A depth camera of 110 g must hang under a horizontal plate in a delivery robot and keep its aim while the robot rolls over tiles. Taking the plate's underside and the camera's flat back as datums, the plate has M4 threads 40 mm to either side of the middle and 16 mm behind the camera's back, and the camera has M3 threads in its back 30 mm to either side and 19.3 mm below the plate. The camera is 120 mm wide and 22 high; we need 2,000 of these brackets a year.

Two faces at a right angle, one against the plate and one against the camera's back, make this a simple angle with one bend. The camera weighs about 1 N, so 1.52 mm DC01 sheet is ample, and at 100 mm wide the long bend keeps it from twisting.

The upper leg runs 24 mm back, and the front one hangs 28 mm down, 9 mm past the camera's screws. The camera sits in front of the angle and the plate screws behind it, so a key reaches them from below with the camera in place. Clearance holes of 4.5 and 3.4 mm leave a little play for setting the aim before tightening. It is laser cut, bent, tumbled to take off the burrs near the camera's lead, and zinc plated.

The model, in CadQuery:

```python
"""Camera hanger. Its top face is z = 0, its front face y = 0."""

import cadquery as cq

SIDES = (1, -1)
PORT_Z = 433
PLATE_Z = 28
PLATE_T = 4.76
PLATE_TOP = PLATE_Z + PLATE_T
DECK_T = 3.04
PILLAR_L = 153
SPACER_L = 45
DECK_Z = PLATE_TOP + PILLAR_L
DECK_TOP = DECK_Z + DECK_T
UPPER_DECK_Z = DECK_TOP + SPACER_L
UPPER_DECK_TOP = UPPER_DECK_Z + DECK_T
POST_L = 215.5
POST_PLATE_Z = UPPER_DECK_TOP + POST_L
CAMERA, CAMERA_Y, CAMERA_HOLES, HANGER_T = (120, 24, 22), -137, 30, 1.52
CLEAR = {3: 3.4, 4: 4.5, 5: 5.5, 6: 6.6}

CAMERA_BACK = CAMERA_Y + CAMERA[1] / 2
HANGER_FEET = [(side * (CAMERA_HOLES + 10), CAMERA_BACK + 16) for side in SIDES]

t = HANGER_T
port_z = PORT_Z - POST_PLATE_Z
bottom = port_z - 9

hanger = (
    cq.Workplane("YZ")
    .moveTo(24, 0)
    .lineTo(2 * t, 0)
    .tangentArcPoint((0, -2 * t), relative=False)
    .lineTo(0, bottom)
    .lineTo(t, bottom)
    .lineTo(t, -2 * t)
    .tangentArcPoint((2 * t, -t), relative=False)
    .lineTo(24, -t)
    .close()
    .extrude(CAMERA_HOLES + 20, both=True)
)
hanger = (
    hanger.copyWorkplane(cq.Workplane("XY"))
    .pushPoints([(x, y - CAMERA_BACK) for x, y in HANGER_FEET])
    .hole(CLEAR[4])
)
hanger = (
    hanger.copyWorkplane(cq.Workplane("XZ"))
    .pushPoints([(side * CAMERA_HOLES, port_z) for side in SIDES])
    .hole(CLEAR[3])
)

result = hanger
```
